The carriage joins a loader's covered drive to the paddle that carries wafers into the furnace. It travels 1,850 mm at 25 mm/s, pushed with up to 110 N.

Datum: the middle of the carriage, the front of the track's lip, the track's underside. The only way out is a slot from 8 to 26 mm high, whose upper edge may sag 0.8 mm.

Inside, two guide blocks present their faces 42 mm behind the lip, 107.5 mm either side of the middle and 22 mm high, each with four M4 threads on a 26 mm square. The drive nut's bracket ends in the same plane, with two M5 threads 16 mm apart, 50.5 mm high, centred on the right block.

Outside, the paddle's clamp has its flat underside 58 mm high and its centreline 60 mm in front of the lip. It rocks on an 8 x 40 mm cross pin, and M8 bolts 45 mm either side set its pitch. The load is 5 kg, 1.5 m to the right. Build 80 a year.

Everything has to pass an 18 mm slot, and any twist there shows at the end of a long paddle. So the carriage is one piece, milled from 6061, with no joint in the slot.

The tongue is 12 mm thick and 155 mm wide. It clears the slot by 4 mm below and 2 mm above, of which sag may take 0.8. The load alone twists it with 49 N x 1.5 m = 73.5 N·m, and the shear stress is 3 x 73,500 / (155 x 12²) = 10 N/mm²; the paddle's own weight comes on top.

Behind the lip a 265 x 52 x 12 mm plate takes the guide blocks and the nut bracket. The 11 mm fillets beside the tongue stop 2.5 mm short of the nearest M4 heads.

In front, a solid seat rises to 56 mm, 2 mm under the clamp, so the clamp can rock. A groove 3 mm deep holds the pin and is closed at both ends, so the pin can't wander out. The M8 heads sit in 15 mm bores from below, with 22 mm of metal above them.

The model, in build123d:

```python
"""Carriage."""

from build123d import *

AXIS_Y = 340
CLEAR = {3: 3.4, 4: 4.5, 5: 5.5, 6: 6.6, 8: 9}
TRACK_Y = 400
SLOT_LOW = 8
SLOT_HIGH = 26
BED_FRONT = 70
GUIDE_UP = 22
BLOCK_H = 28
BLOCK_HOLES = 13
BLOCK_XS = (2025, 2240)
CARRIAGE_X, CARRIAGE_T, SEAT_L, SEAT_FRONT, SEAT_TOP = sum(BLOCK_XS) / 2, 12, 155, -110, 56
CARRIAGE_BACK, CLAMP_BOLT, CLAMP_BOLT_UP = BED_FRONT - BLOCK_H, 45, 34
CARRIAGE_LOW, SEAT_BACK, TONGUE_LOW, TONGUE_HIGH = 4, -4, SLOT_LOW + 4, SLOT_HIGH - 2
PITCH_PIN_D, PITCH_PIN_L, PITCH_GAP = 8, 40, 2  # the clamp rocks on a pin between its two bolts, which set the paddle's pitch
PITCH_PIN_SPOT = (0, AXIS_Y - TRACK_Y, SEAT_TOP + PITCH_GAP / 2)
NUT_ARM_UP = 50.5
NUT_ARM_SCREW = 8
CUT = Mode.SUBTRACT


def both(half):
    return (-half, half)


def corners(u, v):
    return [(a, b) for a in both(u) for b in both(v)]


def block(xs, ys, zs, mode=Mode.ADD):
    """A box between two x, two y and two z."""
    with Locations((min(xs), min(ys), min(zs))):
        Box(*(abs(b - a) for a, b in (xs, ys, zs)), align=Align.MIN, mode=mode)


def bosses(d, axis, span, spots=((0, 0),), mode=Mode.ADD):
    """Cylinders along "x", "y" or "z" over span; spots are the other two coordinates, in the order x, y, z."""
    k, turn = "xyz".index(axis), {"x": (0, 90, 0), "y": (90, 0, 0), "z": (0, 0, 0)}[axis]
    with Locations(*[(*spot[:k], sum(span) / 2, *spot[k:]) for spot in spots]):
        Cylinder(d / 2, abs(span[1] - span[0]), rotation=turn, mode=mode)


def holes(d, axis, span, spots=((0, 0),)):
    bosses(d, axis, span, spots, CUT)


front, reach, clamp_y = CARRIAGE_BACK - CARRIAGE_T, BLOCK_XS[1] - CARRIAGE_X, AXIS_Y - TRACK_Y
bolts = [(x, clamp_y) for x in both(CLAMP_BOLT)]
with BuildPart() as carriage:
    with BuildSketch(Plane.XY.offset(TONGUE_LOW)) as tongue:  # passes through the covers' slot
        with Locations((0, CARRIAGE_BACK)):
            Rectangle(SEAT_L, CARRIAGE_BACK - SEAT_FRONT, align=(Align.CENTER, Align.MAX))
            Rectangle(2 * reach + 50, CARRIAGE_T, align=(Align.CENTER, Align.MAX))
        fillet([v for v in tongue.vertices() if abs(v.Y - front) < 0.01 and abs(v.X) < reach], 11)
    extrude(amount=TONGUE_HIGH - TONGUE_LOW)
    block(both(SEAT_L / 2), (SEAT_FRONT, SEAT_BACK), (TONGUE_LOW, SEAT_TOP))
    block(both(reach + 25), (front, CARRIAGE_BACK), (CARRIAGE_LOW, SEAT_TOP))
    holes(CLEAR[4], "y", (front, CARRIAGE_BACK), [(x + u, GUIDE_UP + v) for x in both(reach) for u, v in corners(BLOCK_HOLES, BLOCK_HOLES)])
    holes(CLEAR[5], "y", (front, CARRIAGE_BACK), [(reach + x, NUT_ARM_UP) for x in both(NUT_ARM_SCREW)])
    holes(CLEAR[8], "z", (0, SEAT_TOP), bolts)
    holes(15, "z", (0, CLAMP_BOLT_UP), bolts)
    with BuildSketch(Plane(PITCH_PIN_SPOT)):  # blind groove for the pin
        SlotCenterToCenter(PITCH_PIN_L, PITCH_PIN_D, rotation=90)
        split(bisect_by=Plane.YZ)
    revolve(axis=Axis(PITCH_PIN_SPOT, (0, 1, 0)), mode=CUT)

result = carriage.part
```
